- Covers the brake and the resolver at the back of a small servo motor and carries its two sockets.
- Datum: the motor's rear face, on the shaft axis.
- The motor is an octagon, 80 mm across its main flats and 81 mm across the others. Four M4 screws run along it at 35 and 14.5 mm from the axis, repeated every 90°.
- Inside: a brake of 54 mm diameter to 24 mm height, a resolver to 38 mm, a screw head to about 44 mm, and wires beside them.
- Two M12×1 sockets point straight back, 20 mm off the axis and 22 mm apart. Each needs 6 mm of thread.
- Brake heat: 10 W. The motor sits under a vented hood.
- 60 a year.

The contents are round and the motor is eight-sided, so I turn the cap from 6061 bar and then mill the octagon.

The bore is 66 mm wide and 47 mm deep. It leaves 6 mm beside the brake for wires and about 3 mm over the last screw. At the flats the wall is 7 mm. The 4.5 mm screw holes lie toward the corners, where it is thicker, with more than 2.5 mm of metal on either side.

The end is 9 mm thick, so the sockets' threads are fully held. Its middle stands up 5 mm as a round boss, and the M4 heads sit beside it, lower than the sockets' face.

Solid aluminium carries the brake's heat outward. At 60 a year, turning needs no tooling of its own.

The model, in CadQuery:

```python
"""Wrist motor cap. z = 0 is the motor's front mounting face; the rear face, on which the cap sits, is at z = 100."""

import math
import cadquery as cq

CLEAR = {3: 3.4, 4: 4.5, 5: 5.5, 6: 6.6, 8: 9, 10: 11, 12: 13.5, 16: 17.5}

side, corner = 80, 40.5
tie, tie_d = (35, 14.5), 4
bore = 66
rear, length, floor = 100, 156, 9
boss = 5
thread = 12
size = 0.5

# The section of a motor's extruded housing.
flat = corner * math.sqrt(2) - side / 2
end = (
    cq.Workplane("XY", origin=(0, 0, rear))
    .box(side, side, length - boss - rear, centered=(True, True, False))
    .edges("|Z")
    .chamfer(side / 2 - flat)
)

end = (
    end.faces(">Z")
    .workplane(origin=(0, 0, 0))
    .circle((bore + 1) / 2)
    .extrude(boss)
    .faces(">Z")
    .edges()
    .chamfer(size)
)

end = (
    end.faces("<Z")
    .workplane(origin=(0, 0, 0))
    .hole(bore, length - floor - rear)
    .faces("<Z")
    .edges("%CIRCLE")
    .chamfer(size)
)

x, y = tie
tie_points = [(x, y), (-y, x), (-x, -y), (y, -x)]
end = (
    end.faces(">Z")
    .workplane(offset=-boss, origin=(0, 0, 0))
    .pushPoints(tie_points)
    .hole(CLEAR[tie_d], length - boss - rear)
)

# Power and feedback: on the end of a wrist motor. Threads stand at their major diameter.
motor_sockets = [(20, -11), (20, 11)]
end = (
    end.faces(">Z")
    .workplane(origin=(0, 0, 0))
    .pushPoints(motor_sockets)
    .hole(thread, floor)
)

result = end
```
